At the carriage's front, an upright plate carries a torch slide and one leg of an arch. Design the block that ties this plate to the deck. Zero is the slide's centre line, the deck's top and the plate's back face; minus is toward the weld.

The plate's M5 screws come in at ±15, at heights 10 and 35, and an M6 at −31, height 9. It is located by 4 mm dowels at −23 and +15, height 22. From below, M6 screws come through the chassis at 0 and +29, 13 mm behind the plate, and 4 mm dowels at −21 and +15, 19 mm behind it. The deck is 3 mm sheet, and under the block the chassis backs it only from −28 to +36. The slide stands right above, with its foot at height 44, and must not touch the block.

The arch tips it toward the weld with up to 13 N·m. Torch height depends on it, so it has to go back to the same place after service. 300 a year.

The torch's aim hangs on this joint, so I make it a solid block, milled from 6061 plate: 85 mm wide, 26 mm deep and 43.5 mm high. The top stays 0.5 mm under the slide, so that the dowels alone set the slide's height.

The width sets the outer foot screw far from the weld, against the tipping load, and gives the plate's M6 its thread at −31. The bare sheet under the foot's end can give, so I count on the chassis' edge at −28 and not on the foot's at −47. Turning about −28, the M6 screws have levers of 28 and 57 mm, and 13 N·m loads the outer one with only about 184 N. The depth puts the foot screws in the middle of the block and leaves room for the dowels behind them.

In the foot one dowel meets a reamed hole and the other a short slot that points at it. Both always go in, and the block still returns to its place. The front has two reamed dowel holes and blind threads for the plate. The upper corner toward the weld is cut off at 45°, and there is a blind 8 mm bore in the front face. Front, back and foot take three set-ups.

The part in FreeCAD (millimetres):

```python
"""Stand. Carries the column plate, under the near lift slide. Drawn flat: y is up from the deck's top, its front face is z = 0, and the slide's centre line is x = 3."""

import math
import FreeCAD as App
import Part
from FreeCAD import Vector

UP = Vector(0, 0, 1)
FRONT = Vector(0, -1, 0)
SIDES = (-1, 1)
PITCH = {3: 0.5, 4: 0.7, 5: 0.8, 6: 1, 8: 1.25}
LEAD_IN = 0.3
DRILL_POINT = 140
REAM_STOCK = 0.2
SLIP = 0.02


class Holes:
    def __init__(self, kind, d, depth, out, at):
        self.kind, self.d, self.depth, self.out, self.at = kind, d, depth, out, at


def tan(degrees):
    return math.tan(math.radians(degrees))


BODY_Y = 130
BODY_Z1 = 61
DECK_T = 3
DECK_Z = BODY_Z1 + DECK_T
MOUNT_PITCH = 30
COLUMN_T, LIFT_X, LIFT_Z = 10, 3, 108
GUSSET_X = -44
GUSSET_Z = 83
STAND_X1, STAND_T, STAND_R, STAND_Y = 41, 26, 2, -BODY_Y + COLUMN_T
COLUMN_RELIEF = 0.5  # under the column plate and under the lift slide, so that their dowels alone set their height
STAND_ROWS, GUSSET_SCREW, STAND_EYE = (74, 99), (-28, 73), (29, 88)
STAND_DOWELS = [(-20, 86), (18, 86)]
DOWEL_D = 4
DOWEL_IN = 5
DOWEL_SLOT_W, DOWEL_FLOAT = DOWEL_D + SLIP, 1  # the second dowel of a pair stands in a slot, which is so much longer than wide
STAND_FEET = [(x, STAND_Y + STAND_T / 2) for x in (LIFT_X, 32)]
FOOT_DOWELS = [(s * 18, STAND_Y + STAND_T - 7) for s in SIDES]
STAND_SCREWS = [(LIFT_X + s * MOUNT_PITCH / 2, z) for z in STAND_ROWS for s in SIDES]
STAND_FRONT_DOWELS = Holes("ream", DOWEL_D, DOWEL_IN, UP, [Vector(x, z - DECK_Z, 0) for x, z in STAND_DOWELS])
STAND_FOOT_DOWELS = Holes("ream", DOWEL_D, DOWEL_IN, FRONT, [Vector(x, 0, STAND_Y - y) for x, y in FOOT_DOWELS])
STAND_TAPS = Holes("tap", 5, 11.5, UP, [Vector(x, z - DECK_Z, 0) for x, z in STAND_SCREWS])
STAND_GUSSET_TAP = Holes("tap", 6, 12, UP, [Vector(GUSSET_SCREW[0], GUSSET_SCREW[1] - DECK_Z, 0)])
STAND_BORE = Holes("drill", 8, 12, UP, [Vector(STAND_EYE[0], STAND_EYE[1] - DECK_Z, 0)])
STAND_FOOT_TAPS = Holes("tap", 6, 14.5, FRONT, [Vector(x, 0, STAND_Y - y) for x, y in STAND_FEET])


def at(point, out=UP, side=None):
    """The place whose z points along out, and whose x along side."""
    if side is None:
        return App.Placement(point, App.Rotation(Vector(0, 0, 1), out))
    return App.Placement(point, App.Rotation(side, out.cross(side), out, "ZXY"))


def core_d(holes):
    return {"tap": holes.d - PITCH.get(holes.d, 0), "ream": round(holes.d - REAM_STOCK, 1), "drill": holes.d}[holes.kind]


def core_depth(holes):
    """How deep the drill's full diameter goes in a blind hole."""
    return holes.depth + {"tap": 2 * PITCH.get(holes.d, 0), "ream": 1, "drill": 0}[holes.kind]


def turned(*outline):
    """The solid that an outline of (radius, z) sweeps about z."""
    points = [Vector(r, 0, z) for r, z in outline]
    face = Part.Face(Part.makePolygon(points + points[:1]))
    return face.revolve(Vector(0, 0, 0), Vector(0, 0, 1), 360)


def drill(part, *groups):
    """The part with groups of holes cut out of it."""
    for holes in groups:
        r, core = holes.d / 2, core_d(holes) / 2
        cone = LEAD_IN * (holes.kind != "drill")
        outline = [(0, 0)]
        outline += [(r + cone, 0), (r, -cone)] if cone else [(r, 0)]
        outline += [(r, -holes.depth)]
        if core < r:
            outline += [(core, -holes.depth), (core, -core_depth(holes))]
        outline += [(0, -core_depth(holes) - core / tan(DRILL_POINT / 2))]
        shape = turned(*outline)
        for point in holes.at:
            part = part.cut(shape.transformed(at(point, holes.out).toMatrix()))
    return part


def first_of(pair):
    """The round hole of a pair of locating seats."""
    return Holes(pair.kind, pair.d, pair.depth, pair.out, pair.at[:1])


def slot_place(pair):
    """The mouth of a pair's second seat, with its x toward the first."""
    return at(pair.at[1], pair.out, pair.at[0] - pair.at[1])


def slot_outline(width, z):
    """A dowel slot's outline at height z, long in x."""
    x, r = DOWEL_FLOAT / 2, width / 2
    a, b, c, d = Vector(-x, -r, z), Vector(x, -r, z), Vector(x, r, z), Vector(-x, r, z)
    return Part.Wire([
        Part.LineSegment(a, b).toShape(),
        Part.Arc(b, Vector(x + r, 0, z), c).toShape(),
        Part.LineSegment(c, d).toShape(),
        Part.Arc(d, Vector(-x - r, 0, z), a).toShape(),
    ])


def locate(part, *pairs):
    """The part with locating seats cut out of it: a reamed hole, and a dowel's slot that points at it, so that both pins always go in."""
    for pair in pairs:
        slot = Part.Face(slot_outline(DOWEL_SLOT_W, -pair.depth)).extrude(Vector(0, 0, pair.depth - LEAD_IN))
        mouth = Part.makeLoft([slot_outline(DOWEL_SLOT_W, -LEAD_IN), slot_outline(DOWEL_SLOT_W + 2 * LEAD_IN, 0)], True, True)
        slot = slot.fuse(mouth).removeSplitter()
        part = drill(part, first_of(pair))
        part = part.cut(slot.transformed(slot_place(pair).toMatrix()))
    return part


top = LIFT_Z - COLUMN_RELIEF
side = [(GUSSET_X, 0), (STAND_X1, 0), (STAND_X1, top - DECK_Z), (GUSSET_X + top - GUSSET_Z, top - DECK_Z),
        (GUSSET_X, GUSSET_Z - DECK_Z), (GUSSET_X, 0)]
part = Part.Face(Part.makePolygon([Vector(x, y, -STAND_T) for x, y in side])).extrude(Vector(0, 0, STAND_T))
corner = Vector(STAND_X1, top - DECK_Z, -STAND_T / 2)
part = part.makeFillet(STAND_R, [e for e in part.Edges if e.CenterOfMass.distanceToPoint(corner) < 0.001])
part = drill(part, STAND_TAPS, STAND_GUSSET_TAP, STAND_BORE, STAND_FRONT_DOWELS, STAND_FOOT_TAPS)
part = locate(part, STAND_FOOT_DOWELS)

result = part
Part.show(result)
```
